Design the piece that joins the two sides of a 1 t push trolley under an I-beam, sets their distance and holds the hoist's hook at the middle. Each side has a boss 21.5 mm long with 20 mm of M30 x 1.5 thread, one right-hand and one left-hand; their inner faces must travel from 41 to 126 mm from the centre as the piece is turned, and must stop before the wheels, which reach 35.5 mm inboard of those faces, can collide. The hook needs an opening of 27 x 31 mm, closes round 20 mm at most and may seat no more than 29 mm below the thread axis. The beam's underside is 46 mm above that axis, and nothing may pass 172 mm from the centre. The hook pulls 9,810 N, a quarter more at proof, against wheels bearing up to 110 mm either side. The trolley works indoors in occasional damp, and 4,000 a year are built.

Everything hangs on this one piece, so it is a drop forging in 42CrMo4, heat treated to about 30 HRC, then turned, threaded and zinc plated.

The ring is 17 mm thick round a 31 x 35 mm opening. The 4 mm land left by trimming takes 0.2 mm a side, leaving 30.6 x 34.6 mm. The hook seats 17.3 mm below the axis, and the ring turns 11 mm clear of the beam.

Collars of 35 mm diameter end 36.5 mm from the centre. The bosses stop against them with 2 mm left between opposite wheels. Beside each collar a relief 27.7 mm across, with a 1.5 mm root radius, lets the threading tool run out. There the moment is 4,905 x (110 - 38) = 353 N·m, or 169 MPa against a yield near 750.

Full thread starts at 41.7 mm, 0.7 mm beyond the boss's inner face at the nearest setting, where over 19 mm of its thread still engages. The bar is 304 mm long, so its ends stand 4.5 mm out of the bosses at the widest setting. Centre holes in both ends serve the turning.

The model, in FreeCAD:

```python
"""Eye bar."""

import math

import FreeCAD as App
import Part
from FreeCAD import Vector

THREAD_D = 30
BAR_L, BAR_CHAMFER = 304, 2.5
EYE_W, EYE_H, RING_D = 31, 35, 17
COLLAR_X, COLLAR_D = 36.5, 35
COLLAR_ROWS = [(19, 2, 4), (21, 7, 11), (25, 11, 17.5), (29, 14, 19), (33, 16.5, 18)]  # along the bar, half depth, half height
BLEND_R = 7
FLASH_W, FLASH_H = 4, 0.2  # the land that trimming and piercing leave round the ring
RELIEF_D, RELIEF_FLOOR, RELIEF_W, RELIEF_R = 27.7, 3.2, 5.2, 1.5
CENTRE_D = 5  # 60 degree centre holes
CENTRE_DEPTH = CENTRE_D / 2 / math.tan(math.radians(30))

ORIGIN, X_AXIS = Vector(0, 0, 0), Vector(1, 0, 0)


def ellipse(centre, major, minor):
    """A closed wire that starts at the end of the major half axis."""
    return Part.Wire(Part.Ellipse(centre + major, centre + minor, centre).toShape())


def make_eye():
    """The forged ring, and the two collars that flow out of it."""
    half_w, half_h = (EYE_W + RING_D) / 2, (EYE_H + RING_D) / 2
    path = ellipse(ORIGIN, Vector(0, 0, half_h), Vector(-half_w, 0, 0))
    profile = Part.Wire(Part.makeCircle(RING_D / 2, Vector(0, 0, half_h), Vector(-1, 0, 0)))
    ring = path.makePipeShell([profile], True, False)

    sections = [
        ellipse(Vector(x, 0, 0), Vector(0, 0, height), Vector(0, -depth, 0))
        for x, depth, height in COLLAR_ROWS
    ]
    sections.append(
        ellipse(Vector(COLLAR_X, 0, 0), Vector(0, COLLAR_D / 2, 0), Vector(0, 0, COLLAR_D / 2))
    )
    collar = Part.makeLoft(sections, True, False, False, 8)
    eye = ring.fuse([collar, collar.mirror(ORIGIN, X_AXIS)])

    # the seams where the collars leave the ring
    seams = [e for e in eye.Edges if 19 < abs(e.CenterOfMass.x) < 29]
    eye = eye.makeFillet(BLEND_R, seams)

    outer, inner = [
        Part.Face(
            ellipse(Vector(0, -FLASH_W / 2, 0), Vector(0, 0, EYE_H / 2 + d), Vector(-EYE_W / 2 - d, 0, 0))
        ).extrude(Vector(0, FLASH_W, 0))
        for d in (RING_D + FLASH_H, -FLASH_H)
    ]
    return eye.fuse(outer.cut(inner))


end, r, neck = BAR_L / 2, THREAD_D / 2, RELIEF_D / 2
root = RELIEF_R * (1 - math.sqrt(0.5))
points = [
    Vector(x, y, 0)
    for x, y in [
        (COLLAR_X, neck + RELIEF_R), (COLLAR_X, 0), (end - CENTRE_DEPTH, 0), (end, CENTRE_D / 2),
        (end, r - BAR_CHAMFER), (end - BAR_CHAMFER, r), (COLLAR_X + RELIEF_W, r),
        (COLLAR_X + RELIEF_FLOOR, neck), (COLLAR_X + RELIEF_R, neck),
    ]
]
arc = Part.Arc(points[-1], Vector(COLLAR_X + root, neck + root, 0), points[0]).toShape()
outline = Part.Wire(Part.makePolygon(points).Edges + [arc])
bar = Part.Face(outline).revolve(ORIGIN, X_AXIS, 360)

result = make_eye().fuse([bar, bar.mirror(ORIGIN, X_AXIS)])
Part.show(result)
```
